This short shaft takes the drive for a tractor's front axle from a gear and hands it to a clutch. Measured forward from the gear's back face, the gear fills 0 to 46 mm and has a splined bore of module 2 with 18 teeth. A 6006 bearing (30 × 55 × 13 mm) stands against each side of it. A 30 mm seal lip runs at 63 to 70 mm, the clutch housing has a 34 mm hole from 70 to 78 mm, and the clutch hub reaches from 78 to 128 mm with a splined bore of module 1 and 26 teeth. The shaft carries 600 Nm at up to 1,300 rpm, and the gear teeth push it sideways with 12.8 kN. It runs in splash oil. Ten are needed a year.

The torque decides the material and the bearings decide the steps. The shaft is turned from quenched and tempered 42CrMo4, 136 mm long, then hobbed. Its bearing seats and seal land are hardened and ground.

The gear spline is 40 mm across and exactly as long as the gear, so the two bearings hold the gear in place without a nut or clip. Its tooth roots lie at 31 mm, above the 30 mm seats, and the hob runs out freely at both ends.

The clutch spline is 28 mm across, so it passes through the seal. Its roots lie at 23.5 mm. A neck of 23.4 mm behind it gives the hob room, and a cone leads from the seal land down to the neck.

That neck is the weakest section: 16 × 600,000 / (π × 23.4³) = 238 MPa in shear. The steel yields in shear at about 375 MPa.

The model, in build123d:

```python
"""Drop shaft. Z runs forward along its axis; the gear's back face lies at Z = 392."""

import math
from collections import namedtuple
from functools import cache
from build123d import *

LEAD = 0.8
KEY = {25: (8, 7, 4)}  # DIN 6885 by shaft: width, height, seat depth. This shaft has no key
KEY_LENGTH = 32
Teeth = namedtuple("Teeth", "module count")
SUN_SPLINE = Teeth(2, 18)
PROP_SPLINE = Teeth(1, 26)
BACKLASH = 0.12
SPLINE_PLAY = 0.1
PRESSURE_ANGLE = 20


def tip(teeth):
    return teeth.module * (teeth.count + 2)


Case = namedtuple("Case", "half low high depth wall floor flange")  # outline at the mouth; flange: half, low, high, thickness
GEARBOX = Case(136, -185, 205, 172, 9, 22, (149, -215, 235, 16))
HOUSING_FRONT = 200
BEARING_PLATE = 20
GEARBOX_MOUTH = HOUSING_FRONT + BEARING_PLATE
GEARBOX_FACE = GEARBOX_MOUTH + GEARBOX.depth
DROP_SHAFT = 379, (30, GEARBOX_FACE), (tip(SUN_SPLINE), 438), (30, 464), (30, 23.4, 468), (23.4, 476), (tip(PROP_SPLINE), 515)


def contour(table, lead, inside=False):
    """(radius, z) along a table of steps, with a lead-in on every edge that stands out."""
    z, points = table[0], []
    for *ds, end in table[1:]:
        points += [p for p in ((ds[0] / 2, z), (ds[-1] / 2, end)) if p not in points[-1:]]
        z = end
    way = -1 if inside else 1
    beyond, out = [(points[0][0] - way * 9, table[0]), *points, (points[-1][0] - way * 9, z)], []
    for before, (r, z), after in zip(beyond, beyond[1:], beyond[2:]):
        if lead and before[1] == z and after[0] == r and way * (r - before[0]) > 1.5 * lead and after[1] - z > 2.5 * lead:
            out += [(r - way * lead, z), (r, z + lead)]
        elif lead and after[1] == z and before[0] == r and way * (r - after[0]) > 1.5 * lead and z - before[1] > 2.5 * lead:
            out += [(r, z - lead), (r - way * lead, z)]
        else:
            out.append((r, z))
    return out


def end(table):
    return table[-1][-1]


def span(table, step):
    """Where a step (counted from 1) starts and ends."""
    return table[0] if step == 1 else table[step - 1][-1], table[step][-1]


def turn(table, bore=0, lead=LEAD, mode=Mode.ADD):
    """Revolves a table of steps about Z. Bore: a diameter, or a table of its own."""
    hollow = contour(bore if isinstance(bore, tuple) else (table[0], (bore, end(table))), lead if bore else 0, True)
    with BuildSketch(Plane.XZ) as section:
        Polygon(*contour(table, lead), *hollow[::-1], align=None)
    return revolve(section.sketch, Axis.Z, mode=mode)


def polar(r, angle):
    return r * math.cos(angle), r * math.sin(angle)


@cache
def toothed(teeth, thinner=BACKLASH, addendum=1, dedendum=1.25):
    """Involute outline with a tooth on +X."""
    m, count = teeth
    pitch, alpha = m * count / 2, math.radians(PRESSURE_ANGLE)
    base, top, root = pitch * math.cos(alpha), pitch + addendum * m, pitch - dedendum * m
    start = max(base, root)
    flank = [(r, (math.pi * m / 2 - thinner) / (2 * pitch) + math.tan(alpha) - alpha - math.tan(a) + a) for r in (start, start + 0.42 * (top - start), top) for a in [math.acos(base / r)]]
    edges = []
    for k in range(count):
        mid, step = k * math.tau / count, math.tau / count
        for side in (1, -1):
            edges.append(Edge.make_three_point_arc(*(polar(r, mid + side * a) for r, a in flank)))
            if root < start:
                edges.append(Edge.make_line(polar(root, mid + side * flank[0][1]), polar(start, mid + side * flank[0][1])))
        edges.append(Edge.make_three_point_arc(*(polar(top, mid + s * flank[2][1]) for s in (-1, 0, 1))))
        edges.append(Edge.make_three_point_arc(*(polar(root, mid + a) for a in (flank[0][1], step / 2, step - flank[0][1]))))
    return Face(Wire(edges))


def cut(outline, low, high):
    extrude(Pos(Z=low) * outline, high - low, dir=(0, 0, 1), mode=Mode.SUBTRACT, clean=False)


def hob(teeth, low, high, thinner=BACKLASH):
    cut(Face(Wire.make_circle(tip(teeth) / 2 + 2), [toothed(teeth, thinner, 1.05).outer_wire()]), low, high)


def keyseats(seats):
    for d, z in seats:
        with BuildSketch(Plane((d / 2 - KEY[d][2], 0, z), (0, 0, 1), (1, 0, 0))) as seat:
            SlotOverall(KEY_LENGTH, KEY[d][0])
        extrude(seat.sketch, KEY[d][2] + 1, mode=Mode.SUBTRACT)


table = DROP_SHAFT
keys = ()
splines = [(2, SUN_SPLINE), (6, PROP_SPLINE)]
teeth = ()
play = SPLINE_PLAY

with BuildPart() as part:
    turn(table)
    keyseats(keys)
    for step, size in splines:
        hob(size, *span(table, step), play)
    for step, size in teeth:
        hob(size, *span(table, step))

result = part.part
```
